- Joins one corner of a shelf to the deck of a mobile robot. The four feet carry 200 kg between them, so each takes 490 N.
- Datum: the inner face of the shelf's upright, level with the deck mount.
- Deck mount: a steel post head, 16 mm in diameter, with an M10 thread 35 mm in from the datum face. The upright itself hangs free beside it.
- Upright: 30 mm wide aluminium profile with an 8 mm slot down its inner face.
- The shelf's lowest rail, 30 mm wide, runs inward from the upright with its underside 50 mm above the deck mount. A key comes down through it to the M10 bolt.
- The shelf is taken off whole by its deck bolts.
- 2,400 a year.

The space under the rail is 50 mm high, and standard 50 × 50 × 6 steel angle fills it exactly. Sawn to 28 mm it stays within the 30 mm profile, and it needs only two holes.

The rail lies on the upright leg's top edge, so what that rail carries goes down through steel. The rest comes down the upright, which hangs free, and reaches the foot only by the grip of screws in its slot. One M8 screw, 26 mm up, ties the leg to a nut in the upright's slot. The nut slides, so the foot can be pushed up against the rail before it is tightened. The screw needs 20 Nm: it then clamps with about 12.5 kN and, at a friction of 0.2, slips at 2.5 kN, five times the foot's whole 490 N.

The flat leg carries the 490 N over to the M10 bolt, 35 mm away. That bends the full section with 102 MPa. Across the 11 mm bolt hole, where 17 mm of width is left, it is 168 MPa, under half the yield of S355. The same angle in 6063 aluminium, which yields at about 170 MPa, would have almost nothing in hand. Zinc plating keeps it clean.

The part in build123d (millimetres):

```python
"""Shelf foot. Sawn from 50 x 50 x 6 steel angle, heel at the origin; the base rail lies on its top. A quarter of 200 kg bends it with 168 MPa across the bolt hole."""

from build123d import *

CLEAR = {3: 3.4, 4: 4.5, 5: 5.5, 6: 6.6, 8: 9, 10: 11}  # ISO 273 clearance holes
POST_Y = 285
PROFILE = 30
SHELF_L = 700
LONG_RAIL = SHELF_L - 2 * PROFILE
FOOT_LEG, FOOT_T, FOOT_W, FOOT_SCREW_Z = 50, 6, 28, 26
FOOT_BOLT = LONG_RAIL / 2 - POST_Y


def pierce(plane, points, diameter, reach=5):
    """Holes through whatever lies within reach of the plane."""
    with Locations(plane), Locations(*points):
        Cylinder(diameter / 2, 2 * reach, mode=Mode.SUBTRACT)


with BuildPart() as foot:
    with BuildSketch(Plane.YZ):
        Rectangle(FOOT_LEG, FOOT_T, align=Align.MIN)
        Rectangle(FOOT_T, FOOT_LEG, align=Align.MIN)
    extrude(amount=FOOT_W / 2, both=True)
    pierce(Plane.XY, [(0, FOOT_BOLT)], CLEAR[10], FOOT_T)
    pierce(Plane.XZ, [(0, FOOT_SCREW_Z)], CLEAR[8], FOOT_T)

result = foot.part
```
